We need the rear end of a robot's roll shaft. It joins the output of a reducer to a steel tube that turns the wrist.

Take the reducer's output face as datum. The output is 170 mm across, with a centring spigot 80 mm in diameter and 4 mm high, and ten tapped M8 holes on a 130 mm circle. Screws are class 12.9. The tube is 100 mm outside with a 5 mm wall and begins 50 mm from the datum. It is joined for good, and must run true to the reducer. A 35 mm shaft turns freely through the middle.

Torque is 905 N m rated and 2,060 N m peak, in both directions. The space around is 240 mm in diameter and dry. We build 1,000 a year.

The tube has to be joined for good and still run true, so the hub is turned from weldable S355 with stock left on. Its face, pilot and holes are finished after welding.

The flange is 150 mm across and 16 mm thick, which leaves room for the M8 heads beside the 100 mm neck. Ten class 12.9 screws at about 29 kN grip with 10 × 29 kN × 0.15 × 0.065 m = 2,800 N m, above the 2,060 N m peak, so friction alone carries the torque. An 80 mm pilot, 6 mm deep, clears the end of the 4 mm spigot.

The neck keeps the tube's 100 mm diameter up to the seam. Beyond it an 89.8 mm nose, 8 mm long, enters the tube's 90 mm bore and centres it for welding. The 70 mm bore clears the 35 mm shaft and leaves a 15 mm wall in the neck; peak torque gives about 14 MPa there.

The part in build123d (millimetres):

```python
"""Roll hub."""

import math
from collections import namedtuple
from build123d import *

def polar(radius, angle, centre=(0, 0)):
    return centre[0] + radius * math.cos(math.radians(angle)), centre[1] + radius * math.sin(math.radians(angle))


def ring(d, count, start=0, centre=(0, 0)):
    """Evenly spaced points on a bolt circle."""
    return [polar(d / 2, start + k * 360 / count, centre) for k in range(count)]


Bolts = namedtuple("Bolts", "points m length grip norm", defaults=["ISO4762"])  # grip: what lies under the head
Round = namedtuple("Round", "start outside inside", defaults=[()])  # steps: (diameter, z at which it ends)
CLEARANCE = {3: 3.4, 4: 4.5, 5: 5.5, 6: 6.6, 8: 9, 10: 11, 12: 13.5, 16: 17.5, 20: 22}
COUNTERBORE = {5: 10, 6: 11, 8: 15, 10: 18, 12: 20, 16: 26, 20: 33}
LEAD = 0.8  # lead-in chamfer of seats and spigots
ROLL_OUTPUT_BOLTS = Bolts(ring(130, 10), 8, 30, 16)
ROLL_HUB = Round(0, [(150, 16), (100, 50), (89.8, 58)], [(80, 6), (70, 58)])
WAYS = {"+X": (1, 0, 0), "-X": (-1, 0, 0), "+Y": (0, 1, 0), "-Y": (0, -1, 0), "+Z": (0, 0, 1), "-Z": (0, 0, -1)}
HERE = Location()
CUT = Mode.SUBTRACT
STANDING, HANGING = (Align.CENTER, Align.CENTER, Align.MIN), (Align.CENTER, Align.CENTER, Align.MAX)


def side(way, level, u=0, v=0):
    """A place on the face that looks along way; u and v lie on the two other axes, in the order x, y, z."""
    origin = [u, v]
    origin.insert("XYZ".index(way[1]), level)
    return Plane(tuple(origin), x_dir=(0, 1, 0) if way[1] == "X" else (1, 0, 0), z_dir=WAYS[way]).location


def spots(way, level, points, centre=(0, 0)):
    return [side(way, level, u + centre[0], v + centre[1]) for u, v in points]


def outline(points):
    """A sketch through (u, v) corners; a third number rounds that corner."""
    area = sum(a[0] * b[1] - a[1] * b[0] for a, b in zip(points, points[1:] + points[:1]))
    with BuildSketch() as sketch:
        Polygon(*[p[:2] for p in points[:: 1 if area > 0 else -1]], align=None)
        for p in points:
            if len(p) > 2:
                fillet(sketch.vertices().sort_by_distance((p[0], p[1], 0))[0], p[2])
    return sketch.sketch


def spin(points, at=HERE, mode=Mode.ADD):
    """Revolves a half section of (r, z) about the z of a place."""
    revolve(at * (Plane.XZ * outline(points)), Axis.Z.located(at), mode=mode)


def half_section(start, outside, inside=(), edge=LEAD):
    """The (r, z) corners of a stepped round body, with all its outer corners chamfered."""

    def corners(steps):
        levels = [start] + [z for _, z in steps]
        return [(d / 2, z) for (d, _), pair in zip(steps, zip(levels, levels[1:])) for z in pair]

    raw = list(dict.fromkeys(corners(outside) + corners(inside or [(0, outside[-1][1])])[::-1]))
    points = []
    for before, corner, after in zip(raw[-1:] + raw, raw, raw[1:] + raw[:1]):
        a, p, b = Vector(before), Vector(corner), Vector(after)
        size = min(edge, round((p - a).length / 3, 1), round((b - p).length / 3, 1))
        if size and corner[0] > 0 and (p - a).cross(b - p).Z > 0:
            points += [tuple(p + (q - p).normalized() * size)[:2] for q in (a, b)]
        else:
            points.append(corner)
    return points


def turned(start, outside, inside=(), at=HERE, mode=Mode.ADD, edge=LEAD):
    spin(half_section(start, outside, inside, edge), at, mode)


def post(places, d, height, mode=Mode.ADD):
    with Locations(*places):
        Cylinder(d / 2, height, align=STANDING, mode=mode)


def clear(way, level, bolts, thick=None, centre=(0, 0)):
    """The plain holes of a bolted joint, from the joint's face outward, with the seats of the heads."""
    thick = thick or bolts.grip
    places = spots(way, level, bolts.points, centre)
    post(places, CLEARANCE[bolts.m], thick, CUT)
    heads = [p * Pos(0, 0, bolts.grip) for p in places]
    if bolts.norm == "ISO10642":
        with Locations(*heads):
            Cone(bolts.m / 2, 1.12 * bolts.m, 0.62 * bolts.m, align=HANGING, mode=CUT)
    elif thick > bolts.grip:
        post(heads, COUNTERBORE[bolts.m], thick - bolts.grip, CUT)


with BuildPart() as piece:
    turned(*ROLL_HUB)
    clear("+Z", 0, ROLL_OUTPUT_BOLTS)

result = piece.part
```
